This cover closes the right end of a measuring carriage beside its tower. Datum: middle of the beam's top under the carriage; x right, y back, z up; mm.

- Carriage end face at x 178.5: M4 threads at (y, z) = (−30, 27), (30, 27), (−76.5, −60).
- Tower covers: outer sides at x 100, sheet 1.52, from y −102.5 to 193.5, lower edge z 133; M3 screws enter from outside at y −73.5 and 156.5, z 147. Below that edge a rear tongue ends at x 84.3.
- Beam, glide strip, belt and, at the end of travel, a damper's cap pass through the end within y −57.5 to 115, up to z 11. The chain stays below, in the tray.
- A bellows, y −82.5 to 187.5 and up to z 35, clings to the end face.
- A tray edge passes below at z −153.5.
- It travels with the carriage; 60 a year.

A moving cover should be light, so it is 1.52 mm aluminium sheet, cut flat and folded. It carries only itself and the bellows' pull.

The end wall lies against the carriage, where three screws hold it and the bellows finds a flat face. A notch from y −60 to 163, up to z 13, lets beam, strip, belt and damper through with 1 mm at the tightest place, where the strip's corner passes the notch's rounded one. It is as wide as the left cover's, which the chain passes too. The lower edge stays 5.5 mm above the tray.

Front and rear walls fold back from the end wall. The rear one runs in to x 84.8, half a millimetre short of the tower cover's tongue, so the joint looks closed but doesn't rub.

The roof rises 36 mm towards the tower, then turns up into a 26 mm lip behind the tower's side sheet. Clinch nuts in the lip take the M3 screws, since nobody can reach behind it once the covers are on.

The lip stops at y 177.8, just short of the tower cover's rounded rear corner. If the roof stopped there too, it would be 14.2 mm short of the rear wall. That slot would let in dirt, and a finger as far as the tower's drive belt, some 70 mm away. So the roof, but not the lip, runs 12.2 mm further back, which leaves the same 2 mm as at the front wall. This last strip ends at x 100, just outside the lip's bend, so the fold needs no relief cut. Under the rounded corner a gap of up to 6 mm stays, too narrow for a finger, though a little dirt can still get in.

The part in build123d (millimetres):

```python
"""Right shoulder. The origin here lies 188.5 in front of the brief's datum and 230 below it."""

import math
from build123d import *

PX = Vector(1, 0, 0)
PZ = Vector(0, 0, 1)
CUT = Mode.SUBTRACT


def grid(*along):
    """All points from the given values of x, y and z."""
    xs, ys, zs = (v if isinstance(v, (tuple, list)) else (v,) for v in along)
    return [Vector(x, y, z) for x in xs for y in ys for z in zs]


def at(point, z_dir=PZ, x_dir=None):
    return (Plane(origin=Vector(point), z_dir=z_dir) if x_dir is None else Plane(origin=Vector(point), x_dir=x_dir, z_dir=z_dir)).location


CLEAR = {3: 3.4, 4: 4.5, 5: 5.5, 6: 6.6, 8: 9, 10: 11}  # ISO 273, medium
SHEET = 1.52
CLINCH = {3: (4.2, 6.3, 1.5), 4: (5.4, 7.9, 2)}  # hole, body and height of a clinch nut
TOP = 750
REACH = 40
LEG_TOP = 865
BEAM = Vector(0, 1332.5, TOP + LEG_TOP)
BEAM_W, BEAM_H = 95, 155
CARRIAGE = Vector(45, BEAM.Y, BEAM.Z + BEAM_H)
CARRIAGE_L = 357
CARRIAGE_W = BEAM_W + 2 * REACH
SHOULDER_SCREWS = [(-30, 27), (30, 27), (-CARRIAGE_W / 2 + 11, -60)]  # y and z
RAM_L = 90
TOWER_T = 16
TOWER_FRONT = RAM_L / 2 + REACH
TOWER_REAR = TOWER_FRONT + TOWER_T
TOWER = Vector(CARRIAGE.X, CARRIAGE.Y - CARRIAGE_W / 2 - TOWER_REAR, 1540)
ON_CARRIAGE = CARRIAGE - TOWER
COVER_W = 200
CORNER_R = 12.2
SHOULDER_Y, SHOULDER_Z, SHOULDER_EAVE, SHOULDER_RIDGE, SHOULDER_LIP = (86, 382), 82, 324, 360, 26
SHOULDER_X = CARRIAGE_L / 2 + SHEET
SHOULDER_NOTCH = (ON_CARRIAGE.Y - 60, ON_CARRIAGE.Y + 163, 243)
LIP_SCREWS = (115, 345)


def outline(*corners):
    """A face in XY through corners (u, v); (u, v, r) rounds that corner."""
    points = [Vector(*c[:2]) for c in corners]
    edges, ends = [], []
    for k, (p, corner) in enumerate(zip(points, corners)):
        r = corner[2] if len(corner) > 2 else 0
        a, b = (points[k - 1] - p).normalized(), (points[(k + 1) % len(points)] - p).normalized()
        half = math.radians(a.get_angle(b)) / 2
        tangent = r / math.tan(half)
        ends.append((p + a * tangent, p + b * tangent))
        if r:
            edges.append(Edge.make_three_point_arc(ends[-1][0], p + (a + b).normalized() * (r / math.sin(half) - r), ends[-1][1]))
    edges += [Edge.make_line(a[1], b[0]) for a, b in zip(ends, ends[1:] + ends[:1]) if (a[1] - b[0]).length > 1e-6]
    return Face(Wire(edges))


def beside(t, path):
    """Both skins of a sheet that lies to the left of a path; a corner's third value is its inside radius."""
    points = [Vector(*c[:2]) for c in path]
    lefts = [PZ.cross((b - a).normalized()) for a, b in zip(points, points[1:])]
    near, far = [], []
    for k, (p, corner) in enumerate(zip(points, path)):
        a, b = lefts[max(k - 1, 0)], lefts[min(k, len(lefts) - 1)]
        q = p + (a + b) * (t / (1 + a.dot(b)))
        r = corner[2] if len(corner) > 2 else t
        radii = (0, 0) if k in (0, len(path) - 1) else (r + t, r) if a.cross(b).Z > 0 else (r, r + t)
        near.append((p.X, p.Y, radii[0]))
        far.append((q.X, q.Y, radii[1]))
    return near, far


def folded(t, *path):
    near, far = beside(t, path)
    return outline(*near, *far[::-1])


def prism(axis, sketch, span, mode=Mode.ADD):
    """Extrudes a sketch over a span of that axis; its u and v are the two other axes."""
    low, high = sorted(span)
    plane = {"x": Plane.YZ.offset(low), "y": Plane.XZ.offset(-high), "z": Plane.XY.offset(low)}[axis]
    extrude(plane * sketch, high - low, dir=plane.z_dir, mode=mode)


def boss(points, way, d, length, mode=Mode.ADD):
    with Locations(*[at(p, way) for p in points]):
        Cylinder(d / 2, length, align=(Align.CENTER, Align.CENTER, Align.MIN), mode=mode)


def drill(points, way, d, depth):
    boss(points, way, d, depth, CUT)


LIP_SCREW_Z = SHOULDER_RIDGE + 17
side = 1

(front, rear), end, half, bend = SHOULDER_Y, side * SHOULDER_X, COVER_W / 2, 2 * SHEET + 0.5
slope = (SHOULDER_RIDGE - SHOULDER_EAVE) / (SHOULDER_X - half)
roof = lambda x: SHOULDER_EAVE + slope * (SHOULDER_X - x)
lip = side * (half - SHEET)
with BuildPart() as cover:
    prism("z", folded(SHEET, *[(side * half, front), (end, front), (end, rear), (side * half, rear)][::side]), (SHOULDER_Z, SHOULDER_EAVE - bend))
    prism("y", folded(SHEET, *[(end, SHOULDER_Z), (end, SHOULDER_EAVE), (lip, roof(half - SHEET)), (lip, SHOULDER_RIDGE + SHOULDER_LIP)][::side]), (front + bend, rear - bend - CORNER_R))
    prism("y", folded(SHEET, *[(end, SHOULDER_Z), (end, SHOULDER_EAVE), (side * half, SHOULDER_RIDGE)][::side]), (rear - bend - CORNER_R, rear - bend))  # the roof runs on past the lip, to keep fingers out
    gable = SHOULDER_X - bend - 0.5
    for span, x in (((front, front + SHEET), half), ((rear - SHEET, rear), half - CORNER_R - SHEET - 1.5)):
        prism("y", outline((side * gable, SHOULDER_Z), (side * gable, roof(gable)), (side * half, SHOULDER_RIDGE), *[(side * x, SHOULDER_RIDGE)][:x < half], (side * x, SHOULDER_Z)), span)
    prism("x", outline((SHOULDER_NOTCH[0], 0), (SHOULDER_NOTCH[1], 0), (SHOULDER_NOTCH[1], SHOULDER_NOTCH[2], 5), (SHOULDER_NOTCH[0], SHOULDER_NOTCH[2], 5)), (end, end - side * SHEET), CUT)
    drill([Vector(end, y, z) + ON_CARRIAGE for y, z in SHOULDER_SCREWS], PX * -side, CLEAR[4], SHEET)
    drill(grid(lip, LIP_SCREWS, LIP_SCREW_Z), PX * -side, CLINCH[3][0], SHEET)

result = cover.part
```
